- Holds the motor of a large robot joint, centres its rotor, and carries the brake behind it.
- Datum: the front face toward the gear, on the axis; depths run backward.
- Gear side: a plate of Ø134 with a Ø104 spigot, 3.5 long. Twelve M6 screws on a 120 mm circle, first at 15°, reach 11 deep. A bore of Ø136 surrounds this end.
- Stator: Ø103.95 × 34, front at 13, glued in. Its end turns are 7 long at each end and Ø97.4 outside. They carry 200 V and need 2.5 mm of air all round.
- The rotor runs 0.5 mm clear of the stator. Its rear bearing is 55 outside and 6 wide, with its front at 56.5.
- Brake: seats at 64, with a Ø57 pilot recess 1.2 deep; three M3 screws on a 73 mm circle, first at 0°, reach 4.5 deep. Brake torque 5 N·m.
- The Ø6 motor lead leaves backward at radius 46.5 and 60°, through a sleeve of Ø7.5.
- The joint is sealed, so heat leaves mainly through this part.
- 2,000 a year.

The air gap of 0.5 mm decides how this is made. Stator bore and bearing seat both open to the front, so one chucking cuts them on the same axis. I turn the part from 6061-T6, which also leads the winding's heat away.

The stator slides into a Ø104 bore and stops on a shoulder 0.8 mm high, 47 mm deep. Behind the shoulder the room is Ø102.4 and ends at 56.5. That gives the end turns their 2.5 mm of air, both outward and backward. Stator and bearing seats leave 0.025 mm on the radius for glue.

The body's wall is only 3 mm. At the front it grows to a flange of Ø134, 12 mm thick, with twelve M6 threads right through for the gear's screws.

The rear wall is 7.5 mm thick. It holds the bearing against a lip, three M3 threads for the brake and the hole for the lead. A collar 1 mm high centres the brake.

The part in build123d (millimetres):

```python
"""Motor housing L. z runs along the axis toward the gear; the front face lies at z = -4.5."""

import math
from types import SimpleNamespace as Sizes
from build123d import *

FIT = 0.02
BOND = 0.025
LEAD = 0.5
PITCH = {2: 0.4, 2.5: 0.45, 3: 0.5, 4: 0.7, 5: 0.8, 6: 1, 8: 1.25, 12: 1.75}
ENCODER_T = 7
BRAKE_PILOT = 1
INNER_SEAL_T = 4
BOARD_T = 1.6
LOW_SPACER = 3
HIGH_SPACER = 5
COIL_GAP, STATOR_STEP = 2.5, 0.8  # the air all round the 200 V end turns, and the shoulder on which the stator stands
LEAD_AT = 60
SHIM_T = 0.15


def drive_size(**sizes):
    s = Sizes(**sizes)
    s.bearing_z = s.cup_length - s.boss_t + 2
    s.bearing_top = s.bearing_z + s.bearing_w
    s.sensor_z = s.bearing_top + s.flange_t
    s.sensor_top = s.sensor_z + s.sensor_t
    s.rim_top = s.sensor_top - SHIM_T * s.rim_shim
    s.board_z = s.sensor_top - LEAD + LOW_SPACER
    s.link_clamp_z = s.board_z + BOARD_T + HIGH_SPACER
    s.stack_top = -s.plate_t - COIL_GAP - s.end_turns
    s.stack_z = s.stack_top - s.stack
    s.back_wall = s.stack_z - s.end_turns - COIL_GAP
    s.motor_z = s.back_wall - s.rear[2] - 1.5
    s.brake_z = s.motor_z - s.brake_t
    s.encoder_z = s.brake_z - ENCODER_T
    s.nose_top = s.cam_w + 2
    s.front_top = s.nose_top - INNER_SEAL_T - 0.5
    s.front_z = s.front_top - s.front[2]
    s.inner_seal = (*s.front[:2], INNER_SEAL_T)
    s.sleeve_r, s.bore_r, s.post_r = s.gear_r + 4, s.tube_r - s.tube_wall, s.hub_r - 3
    s.tube_seat = 3 * s.tube_r
    s.spoke_r = (s.hub_r + s.rim_r) / 2
    s.lead_r, s.lead_hole = s.stator_r - 2.5 - s.lead_d / 2, s.lead_d + 1.5
    s.plug_r, s.brake_bolts = s.encoder_r - 2.5, min(s.brake_r - 3.5, s.stator_r - 2.5)
    return s


L = drive_size(
    name="L", gear=40, ratio=160, motor_nm=3.2, peak=840, amps=6, brake_nm=5, lead_d=6, tilt=(450, 1750),
    gear_r=67.5, gear_pilot=53.5, spline_w=21, cup_r=50.5, cup_wall=0.9, cup_length=53, boss_r=36, boss_t=8, clamp_t=4, cam_w=15,
    bearing_w=24, race_r=47, pilot_r=19, flange_t=3, tube_r=16, tube_wall=1, front=(35, 44, 5, "6707"), rear=(45, 55, 6, "6709"),
    hub_r=37, rim_r=46.5, sensor_r=60, sensor_t=16, spoke=6, board_r=42, bus_r=30, web_t=12, dowel=5, rim_shim=True,
    nose_r=24.5, seal=(65, 75, 5), plate_t=8, plate_rim=4.5, motor_flange=12, stator_r=52, gap_r=34, rotor_seat=25, stack=34, end_turns=7,
    brake_r=40, brake_t=17, brake_seat=21.5, encoder_r=31, encoder_seat=19.5, register_r=73, flange_depth=18, lip_r=85, plate_bolts=77,
    case=Sizes(m=6, length=80, r=60, n=12, sunk=6.5), cup=Sizes(m=8, length=25, r=28, n=8), hub=Sizes(m=8, length=25), rim=Sizes(m=8, length=25, r=53, n=6),
    cam=Sizes(m=4, length=20, r=28.5, n=4), ring=Sizes(m=6, length=16, r=85, n=8), brake_screw=30,
    grams=Sizes(spline=1080, cup=290, cam=520, outer=1150, inner=900, stator=1280, rotor=400, brake=490, disc=50))


def polar(r, degrees):
    return r * math.cos(math.radians(degrees)), r * math.sin(math.radians(degrees))


def circle_of(r, count, start=0):
    return [polar(r, start + 360 * k / count) for k in range(count)]


def staggered(screws):
    return circle_of(screws.r, screws.n, 180 / screws.n)


def front(z, plane=Plane.XY):
    """The plane at z that looks along the axis."""
    return plane.offset(z)


def back(z, plane=Plane.XY):
    """The plane at z that looks against the axis."""
    return Plane(plane.offset(z).origin, x_dir=plane.x_dir, z_dir=-plane.z_dir)


def chamfered(corners):
    """The (r, z) points of an outline whose corners are (r, z) or (r, z, chamfer)."""
    points = []
    for before, (r, z, *size), after in zip(corners[-1:] + corners, corners, corners[1:] + corners[:1]):
        toward = lambda p: (r + size[0] * (p[0] - r) / math.dist(p[:2], (r, z)), z + size[0] * (p[1] - z) / math.dist(p[:2], (r, z)))
        points += [toward(before), toward(after)] if size else [(r, z)]
    return points


def half_section(corners):
    with BuildSketch(Plane.XZ) as sketch:
        Polygon(*chamfered(corners), align=None)
    return sketch.sketch


def drilled(plane, spots, d, deep, above=0):
    return Sizes(kind="drill", plane=plane, spots=spots, d=d, deep=deep, above=above, through=True, steps=[(d, deep)])


def tapped(plane, spots, m, deep, through=False, pitch=None):
    pitch = pitch or PITCH[m]
    return Sizes(kind="tap", plane=plane, spots=spots, d=m, deep=deep, above=0, through=through, pitch=pitch, steps=[(m, deep)] + [(m - pitch, deep + 2 * pitch)] * (not through))


def drill(holes):
    """Cuts groups of holes out of the piece that is being built."""
    for step in (0, 1):
        tools = [Solid.make_cylinder(d / 2, deep + h.above, Plane(h.plane.from_local_coords((*spot, h.above)), x_dir=h.plane.x_dir, z_dir=-h.plane.z_dir))
                 for h in holes for d, deep in h.steps[step:step + 1] for spot in h.spots]
        if tools:
            add(tools, mode=Mode.SUBTRACT)


def motor_housing_section(s):
    top, rear_r, pilot = -s.plate_rim, s.rear[1] / 2 + BOND, s.brake_seat + 7 - FIT
    body_r, lip_r, foot = s.stator_r + (3 if s.gear > 20 else 2.5), rear_r - 1.5, s.motor_z - BRAKE_PILOT
    return [(lip_r, foot), (pilot, foot, 0.3), (pilot, s.motor_z), (body_r, s.motor_z, LEAD), (body_r, top - s.motor_flange), (s.gear_r - 0.5, top - s.motor_flange, LEAD),
            (s.gear_r - 0.5, top, LEAD), (s.stator_r, top, LEAD), (s.stator_r, s.stack_z), (s.stator_r - STATOR_STEP, s.stack_z), (s.stator_r - STATOR_STEP, s.back_wall),
            (rear_r, s.back_wall, 0.3), (rear_r, s.back_wall - s.rear[2]), (lip_r, s.back_wall - s.rear[2])]


def brake_spots(s):
    return circle_of(s.brake_bolts, 3)


def motor_housing_holes(s):
    wall = s.back_wall - s.motor_z
    return Sizes(front=[tapped(front(-s.plate_rim), staggered(s.case), s.case.m, s.motor_flange, True)],
                 back=[tapped(back(s.motor_z), brake_spots(s), 3, wall, True), drilled(back(s.motor_z), [polar(s.lead_r, -LEAD_AT)], s.lead_hole, wall)])


s = L

holes = motor_housing_holes(s)
with BuildPart() as part:
    revolve(half_section(motor_housing_section(s)), Axis.Z)
    drill(holes.front + holes.back)

result = part.part
```
